- Job: hold the output bearing of a robot's leg or waist joint in its aluminium housing.
- Datum: the bearing's front face. Distances run forward from it.
- Bearing: crossed roller, 70 × 86 × 8 mm, with a split outer ring. Press on that ring only, between 80 and 86 mm diameter.
- Housing: a round neck, 90 mm outside, ends 6 mm forward. The bearing goes in through it. Its inside may be opened to 87.2 mm at most.
- Turning hub inside: 74 mm diameter. Turning link in front: its face is 11 mm forward.
- Load: 4.5 kN radially parts the ring's halves with about 9 kN, which the clamp must exceed.
- It must come out again for service, from the front.
- Needed: 12 a year.

The clamp has to fit between an 86 mm bearing and a 90 mm neck, which leaves no wall for screws. So the part is itself the screw: M87 × 1. The neck's thread must be bored to 86.1 mm, still within its tolerance, to let the bearing pass.

At 100 N·m and a friction of 0.1 it presses with about 10 kN. The nose is 85.5 mm, smaller than the bearing's seat, so it tightens on the outer ring alone. The 80.5 mm bore stays 3.25 mm from the hub.

It is 9 mm long, which leaves 2 mm to the turning link. Its front end stands 3 mm out of the neck, where a peg socket reaches six slots, 6 mm wide and 2.5 mm deep. Each takes 100 / (6 × 0.0415) = 400 N. A few drops of low-strength thread lock on the thread keep the nut from working loose as the joint swings, and still let the socket undo it for service.

I turn it from stainless steel 303, because bare aluminium on the neck's bare aluminium thread would gall. Nose and thread are cut in one chucking, so the nose presses squarely. The slots are milled.

The model, in build123d:

```python
"""Ring nut. z points forward; z = 0 is the turning link's face, and the bearing's front face, the brief's datum, lies at z = -11."""

from dataclasses import dataclass, replace
from build123d import *

K5 = 0.01  # bearing journals, over the nominal diameter
H7 = 0.02  # seats of outer rings, and the holes that dowels slip into, over the nominal diameter
PITCH = {2: 0.4, 2.5: 0.45, 3: 0.5, 4: 0.7, 5: 0.8, 6: 1.0, 8: 1.25}


def frame(at=(0, 0, 0), z=(0, 0, 1), x=None):
    return Plane(origin=at, x_dir=x, z_dir=z).location


def circle_of(pcd, count, z=0.0, start=0.0, down=False):
    """Screw seats on a pitch circle; the heads face +z, or -z if down."""
    return tuple(Rot(Z=start + 360 * k / count) * Pos(pcd / 2, 0, z) * Rot(X=180 * down) for k in range(count))


def grouped(pcd, offsets, z=0.0):
    """Screw seats on a pitch circle, in four like groups."""
    return tuple(Rot(Z=90 * k + a) * Pos(pcd / 2, 0, z) for k in range(4) for a in offsets)


def radial(radius, z, angles):
    return tuple(Rot(Z=a) * frame((radius, 0, z), (1, 0, 0)) for a in angles)


@dataclass(frozen=True, eq=False)
class Screws:
    """A set of like screws. seats: where the heads bear, shanks toward -z; grip: what they clamp; sink: depth of their counterbores."""
    m: float
    length: float
    grip: float
    seats: tuple
    sink: float = 0
    norm: str = "ISO4762"
    locked: bool = True  # with medium thread lock, which is kept away from ABS

    def at(self, place):
        return replace(self, seats=tuple(place * seat for seat in self.seats))

    def only(self, *numbers):
        return replace(self, seats=tuple(self.seats[k] for k in numbers))

    def threads(self):
        return [{"male": False, "d": self.m, "pitch": PITCH[self.m], "from": tuple((s * Pos(Z=-self.grip)).position), "to": tuple((s * Pos(Z=-self.tapped)).position)} for s in self.seats]

    @property
    def tapped(self):
        return self.length + 1.6 * PITCH[self.m]


@dataclass(frozen=True, eq=False)
class Gear:
    """A cup-type strain wave component set, with the sizes of the CSG-2A series."""
    size: int
    ratio: int
    d: float  # the circular spline: outside, width, pilot (diameter, height), screws
    w: float
    pilot: tuple
    m: float
    pcd: float
    holes: int
    cup_d: float  # the flexspline: outside, length as far as the circular spline, the bore that clears it, boss (diameter, thickness, bore), screws
    cup_l: float
    room: float
    boss: tuple
    cup_m: float
    cup_pcd: float
    cup_count: int
    grams: float


GEAR_25 = Gear(25, 100, 85, 10, (67, 3), 4, 75, 16, 62, 24, 66.6, (40, 3, 20), 6, 30, 8, 420)
GEAR_17 = Gear(17, 120, 60, 6.5, (48, 2.5), 3, 54, 16, 42.5, 20, 45, (27.2, 3, 10), 5, 19, 6, 150)
ROLLERS = {"RA7008": (70, 86, 8), "SX011814": (70, 90, 10), "RA5008": (50, 66, 8), "CRBT505": (50, 61, 5)}


@dataclass(frozen=True, eq=False)
class Drive:
    """A frameless motor on a strain wave gear, whose cup turns a hub in a crossed roller bearing. z runs along the axis: the hub's face is z = 0, and the motor lies below it."""
    name: str
    rated: float  # N m at the output: the gear's, or the motor's at 75% efficiency if that is less
    gear: Gear
    gear_l: float  # to the circular spline's seat
    gear_count: int
    roller: str
    roller_z: float
    flange_d: float
    out_seats: tuple
    motor: int
    case_d: float
    end: float
    stator_d: float
    rotor_d: float
    stack: float
    winding: float
    lead_end: float  # the winding's rear end, which the leads leave
    shaft_d: float
    seal_d: float
    bearing_d: float
    idler_d: float
    idler_w: float
    cap_pcd: float
    cap_count: int
    grams: tuple  # stator, rotor

    large = property(lambda d: d.gear is GEAR_25)
    m = property(lambda d: d.gear.m)
    spline = property(lambda d: d.gear_l - d.gear.w)  # the circular spline's front face
    hub_t = property(lambda d: d.spline - d.gear.cup_l)
    flange_t = property(lambda d: max(d.hub_t, d.engaged + 0.5))
    journal = property(lambda d: ROLLERS[d.roller][0] + K5)
    roller_seat = property(lambda d: ROLLERS[d.roller][1] + H7)
    roller_end = property(lambda d: d.roller_z + ROLLERS[d.roller][2])
    wave = property(lambda d: d.gear_l - (GEAR_25 if d.large else GEAR_17).w)  # the wave generator's front face
    front = property(lambda d: d.gear_l + RELIEF + SEAL_W + SEAL_LIP + BEARING_W)  # inner face of the front bearing
    core = property(lambda d: d.front + 0.8)
    winding_d = property(lambda d: d.stator_d - (4 if d.large else 8))  # the room for the winding's front end, inside the gear's screws
    rear = property(lambda d: d.core + d.stack + 2)  # inner face of the rear bearing; both lie within the winding's ends
    back = property(lambda d: d.core + d.stack + d.lead_end + 1)  # inner face of the end cap
    case = property(lambda d: d.back + 1.5)
    ledge = property(lambda d: d.rear + 9.5)  # seat of the encoder board
    plug = property(lambda d: d.ledge + BOARD_T + ENCODER_PLUG[2])
    pin_z = property(lambda d: d.case + 4)
    bearing_seat = property(lambda d: d.bearing_d + H7)
    idler_seat = property(lambda d: d.idler_d + H7)
    engaged = property(lambda d: 7 if d.large else 5)

    def output(self, thickness, sink=0.0):
        """Screws through a link of this thickness into the output flange."""
        length = max(n for n in (6, 8, 10, 12, 14, 16, 20, 25) if n <= thickness - sink + self.engaged + 0.5)
        return Screws(self.m, length, thickness - sink, tuple(Pos(Z=thickness - sink) * s for s in self.out_seats), sink)

    def gear_screws(self, web=0):
        grip = self.gear.w + web
        return Screws(self.m, 2 * int((grip + self.engaged + 0.5) / 2), grip, circle_of(self.gear.pcd, self.gear_count, web - self.spline, 180 / self.gear.holes))

    @property
    def cup_screws(self):
        g = self.gear
        return Screws(g.cup_m, 10 if self.large else 8, g.boss[1], circle_of(g.cup_pcd, g.cup_count, -self.hub_t - g.boss[1], 0, True))

    @property
    def cup_dowels(self):
        """Between the cup's screws at size 25; each stands on z = 0, just inside the cup's boss, and is pressed into the hub."""
        return circle_of(CUP_DOWEL_PCD, 2, 0.2 - self.hub_t - self.gear.boss[1], 180 / self.gear.cup_count) * self.large

    @property
    def cap_screws(self):
        m, length, sink, norm = (3, 10, 2, "ISO7380") if self.large else (2.5, 12, 3, "ISO4762")
        return Screws(m, length, self.end - self.case - sink, circle_of(self.cap_pcd, self.cap_count, sink - self.end, 180 / self.cap_count, True), sink, norm)

    @property
    def encoder_screws(self):
        length, grip, pcd = (5, BOARD_T, 28) if self.large else (8, BOARD_T + MOUNT_H, 27)
        return Screws(2, length, grip, circle_of(pcd, 2, -self.ledge - BOARD_T, 0, True))

    @property
    def dowels(self):
        """Two radial dowels through the link's wall take the drive's torque; each stands on z = 0, in the end cap."""
        return radial(self.case_d / 2 - ARM_DOWEL[1] / 2, -self.pin_z, (0, 180) if self is ARM else DOWEL_ANGLES)

    def pins(self, tube_d, angles):
        """Radial screws through a link's wall, of this outside diameter, into the end cap."""
        grip = 2
        return Screws(3, 6, grip, radial(self.case_d / 2 + grip, -self.pin_z, angles), tube_d / 2 - self.case_d / 2 - grip + 8, "ISO7380")


SEAL_W = 3
SEAL_LIP = 0.7
BEARING_W = 5
BOARD_T = 1.6
RELIEF = 0.5  # behind the wave generator and the cup's rim
CUP_DOWEL_PCD = 34
ARM_DOWEL, DOWEL_ANGLES = (5, 8), (67.5, 112.5)  # the angles: at elbow and forearm
ENCODER_PLUG = (10, 5, 5.5)
MOUNT_H = 3.5  # the ring under an arm drive's encoder board
LEG = Drive("25", 87, GEAR_25, 40, 16, "RA7008", 11, 74, circle_of(62, 16, 0, 11.25), 25, 88, 89.5, 72, 44, 24, 4, 8, 15, 23, 24, 52, 7, 80, 4, (560, 190))
ARM = Drive("17", 31, GEAR_17, 32, 16, "RA5008", 8.5, 58, grouped(50, (-24, -8, 8, 24)), 17, 72, 68, 58, 35, 11, 3, 3, 12, 19, 21, 50, 6, 65, 8, (190, 60))
NUT_D = 87
NUT_BORE = 80.5
NUT_PLAIN = 85.5
NUT_MOUTH, NUT_GAP = 5, 2  # how far behind the output face the neck ends, and the nut
NUT_RELIEF, NUT_SLOTS = (87.2, 1.5), (6, 6, 2.5)  # behind the neck's thread: diameter, width; for a peg socket: number, width, depth
NUT_THREAD = (NUT_RELIEF[1] - LEG.roller_z, -NUT_MOUTH)  # z from and to


def contour(*nodes):
    """A closed outline. (u, v): a corner; (u, v, r): a rounded one; a list: an arc or a smooth curve from the node before, through its points."""
    edges, last = [], nodes[0][:2]
    for node in (*nodes[1:], nodes[0]):
        end = (node[-1] if isinstance(node, list) else node)[:2]
        if isinstance(node, list):
            points = [Vector(*p[:2]) for p in (last, *node)]
            arc = Edge.make_three_point_arc(points[0], points[len(points) // 2], points[-1])
            edges.append(arc if all(arc.distance_to(p) < 0.01 for p in points) else Edge.make_spline(points))
        elif end != last:
            edges.append(Edge.make_line(last, end))
        last = end
    face = Face(Wire(edges))
    for u, v, r in (p for p in (n[-1] if isinstance(n, list) else n for n in nodes) if len(p) == 3):
        face = face.fillet_2d(r, [face.vertices().sort_by_distance((u, v, 0))[0]])
    return face


def rounded(u0, u1, v0, v1, r=0.0):
    return contour(*[(u, v, r) if r else (u, v) for u, v in ((u0, v0), (u1, v0), (u1, v1), (u0, v1))])


def along(axis, face, start, end, mode=Mode.ADD):
    """Extrudes an outline along x, y or z; it is drawn in (y, z), (x, z) or (x, y)."""
    plane = {"x": Plane.YZ.offset(start), "y": Plane.XZ.offset(-start), "z": Plane.XY.offset(start)}[axis]
    extrude(plane * face, end - start, dir=[float(axis == a) for a in "xyz"], mode=mode)


def turn(profile, place=Location(), mode=Mode.ADD):
    """Revolves a half section, given as (diameter, z), about the z axis of a place."""
    revolve(place * Face(Wire.make_polygon([(d / 2, 0, z) for d, z in profile])), Axis(place), mode=mode)


def ring_nut_profile():
    """Its nose is smaller than the bearing's seat, so that it tightens on the outer ring alone."""
    (start, end), nose, top, cone = NUT_THREAD, -LEG.roller_z, -NUT_GAP, (NUT_D - NUT_PLAIN) / 2
    return [(NUT_BORE, nose), (NUT_PLAIN, nose), (NUT_PLAIN, start - cone), (NUT_D, start), (NUT_D, end - cone), (NUT_PLAIN, end),
            (NUT_PLAIN, top - 0.3), (NUT_PLAIN - 0.6, top), (NUT_BORE + 0.6, top), (NUT_BORE, top - 0.3)]


count, width, depth = NUT_SLOTS
with BuildPart() as part:
    turn(ring_nut_profile())
    for k in range(count):
        along("z", Rot(Z=360 * k / count) * rounded(0, NUT_D, -width / 2, width / 2), -NUT_GAP - depth, 0, Mode.SUBTRACT)

result = part.part
```
